Seven hoses and leads leave an air lift through the gap between two uprights. Four of them hang in loops that move with the lift, so all need a fixed point here.

- Seen from behind, the datum is the middle of the gap, x right, y up. The uprights are 50 mm profiles centred at x ±75, with 10 mm slots for M6 nuts.
- 8 mm hose at (45.5, −12).
- Two 2.4 mm leads at (−20, −20) and (−24, −20).
- 6 mm hose at (−43, 0), 4 mm hoses at (−37, 8) and (−37, −12), 2.4 mm lead at (−48, −20).
- Lines must go in and out with their end fittings on, must not chafe, and must stay put against a tug.
- The lift makes a 250 mm stroke. Indoor use. Twelve a year.

Fittings are wider than their hoses, so closed holes are out. I use a plate with slots open at the top, into which each line drops sideways.

Three slots serve the seven lines, 9, 8 and 16 mm wide, centred at x 45.5, −22 and −42. Their round bottoms are at y −17, −23 and −26, just under the lowest line in each. All three stay within the 100 mm gap between the uprights. A 5 mm hole 7 mm below each slot takes a cable tie, which holds the bundle down against a tug.

The plate is 200 × 80 mm, as wide as the outsides of the uprights, with one M6 screw into each slot at x ±75. I laser-cut it from 6 mm 6061. That thickness gives the hoses a broad edge to lie on, and tumbling rounds the edges so that they do not cut. The narrowest tooth, between the two left slots, is 8 mm wide.

CAD program (CadQuery, mm):

```python
"""Cable comb. The lift's hoses and leads lie in its slots, tied through the hole under each; it faces the rear."""

import cadquery as cq

SIDES = (-1, 1)
CLEAR = {3: 3.4, 4: 4.5, 5: 5.5, 6: 6.6, 8: 9}
P = 50
CAGE_PITCH_X = 150
COMB, COMB_SLOTS = (CAGE_PITCH_X + P, 80, 6), [(-45.5, 9, 17), (22, 8, 23), (42, 16, 26)]  # x as seen from the front, width and depth below the middle

COMB_HOLES = [(s * CAGE_PITCH_X / 2, 0) for s in SIDES]

length, height, t = COMB
comb = (
    cq.Workplane("XY")
    .box(length, height, t, centered=(True, True, False))
    .edges("|Z")
    .chamfer(6)
    .faces(">Z")
    .workplane(origin=(0, 0, t))
    .pushPoints(COMB_HOLES)
    .hole(CLEAR[6])
)
for x, width, depth in COMB_SLOTS:
    comb = (
        comb.pushPoints([(-x, height - depth)])
        .slot2D(2 * height, width, 90)
        .cutThruAll()
        .pushPoints([(-x, -depth - 7)])
        .hole(5)
    )

result = comb
```
